This panel closes the left side of a tractor's body, from the engine firewall to the nose. Datum is the lower rear corner, on the fender deck. The flat back sheet stands at 0. The cockpit is open above 350 mm, as far as 998 mm forward, and a tipping cab closes on it there; a separate 25.4 mm square rail inside carries the cab's weight. From 998 mm the bonnet's outer line starts 378 mm up, falls gently, curves at 700 mm radius and runs down to the deck at 1,705 mm. Back sheet and bonnet both end 35 mm inboard of the panel's outer face. A heater hangs inside on three M8 screws, at (1,175, 170), (1,295, 170) and (1,235, 75). Snow, salt and passers-by meet the outside. 150 a year.

A flat sheet with a welded corner would leave a sharp edge and a long visible seam along the bonnet. I turn the edge inwards on a 30 mm radius to a depth of 35 mm, where it meets back sheet and bonnet edge to edge. That rounded edge also stiffens a large thin panel.

The edge follows the bonnet's 700 mm curve, so a brake can't fold it. The panel is drawn from a laser-cut blank, then trimmed and pierced. Soft DC01, 1.52 mm thick, takes the shallow draw.

The cockpit opening is trimmed out afterwards and leaves a plain edge for the rail behind it. Three 8.5 mm holes take the heater's screws. The lower edge stops 0.5 mm above the deck, so the panel doesn't ride on it. Paint follows once the body is welded.

CAD program (FreeCAD, mm):

```python
"""Left body side. x runs forward, y up and z inboard; the brief's datum, the lower rear corner on the deck, lies at (-105, 815)."""

import FreeCAD as App
import Part
from FreeCAD import Vector

SKIN = 1.52
Z_DECK = 815
EDGE_R = 30
EDGE_W = 35
X_BACK = -105
Z_BELT = 1165
Z_ROOF = 1735
X_SCREEN = 890
X_SCUTTLE = X_SCREEN + 3
BODY = [(X_BACK, Z_DECK), (X_BACK, 1262, 60), (1150, 1175, 700), (1600, Z_DECK)]
HEATER_AT = (1130, 940)
HEATER_SCREWS = [(-60, 45), (60, 45), (0, -50)]


def body_side_form(inset=0):
    """The solid that a body side is pressed round: its outer face on z = 0, drawn on past the lower edge."""
    (x0, z0), *middle, (x1, z1) = BODY
    run = 60 * (x1 - middle[-1][0]) / (middle[-1][1] - z1)
    corners = [(x0, z0 - 60), *[(x, z) for x, z, r in middle], (x1 + run, z1 - 60)]
    points = [Vector(x, z, 0) for x, z in corners]
    profile = Part.Face(Part.makePolygon(points + points[:1]))
    if inset:
        profile = profile.makeOffset2D(-inset, 2)  # 2: sharp corners
        profile.translate(Vector(0, 0, inset))
    form = profile.extrude(Vector(0, 0, EDGE_W))
    for x, z, r in middle:
        corner = Vector(x, z, EDGE_W / 2)
        uprights = [
            e for e in form.Edges
            if abs(e.Vertexes[0].Z - e.Vertexes[-1].Z) > EDGE_W / 2
        ]
        nearest = min(uprights, key=lambda e: e.CenterOfMass.distanceToPoint(corner))
        form = form.makeFillet(r - inset, [nearest])
    rim = [
        e for e in form.Edges
        if abs(e.CenterOfMass.z - inset) < 1e-4 and e.CenterOfMass.y > Z_DECK
    ]
    return form.makeFillet(EDGE_R - inset, rim)


def block(x0, y0, x1, y1):
    return Part.makeBox(x1 - x0, y1 - y0, 2 * EDGE_W, Vector(x0, y0, -1))


COCKPIT = block(X_BACK - 10, Z_BELT, X_SCUTTLE, Z_ROOF)
BELOW_DECK = block(X_BACK - 10, Z_DECK - 100, 1800, Z_DECK + 0.5)
HEATER_HOLES = [(HEATER_AT[0] + x, HEATER_AT[1] + z) for x, z in HEATER_SCREWS]

# A pressed side whose edge rounds over into back sheet and bonnet.
result = (
    body_side_form()
    .cut(body_side_form(SKIN))
    .cut(BELOW_DECK)
    .cut(COCKPIT)
)
for x, y in HEATER_HOLES:
    result = result.cut(Part.makeCylinder(8.5 / 2, 2 * EDGE_W, Vector(x, y, -1)))

Part.show(result)
```
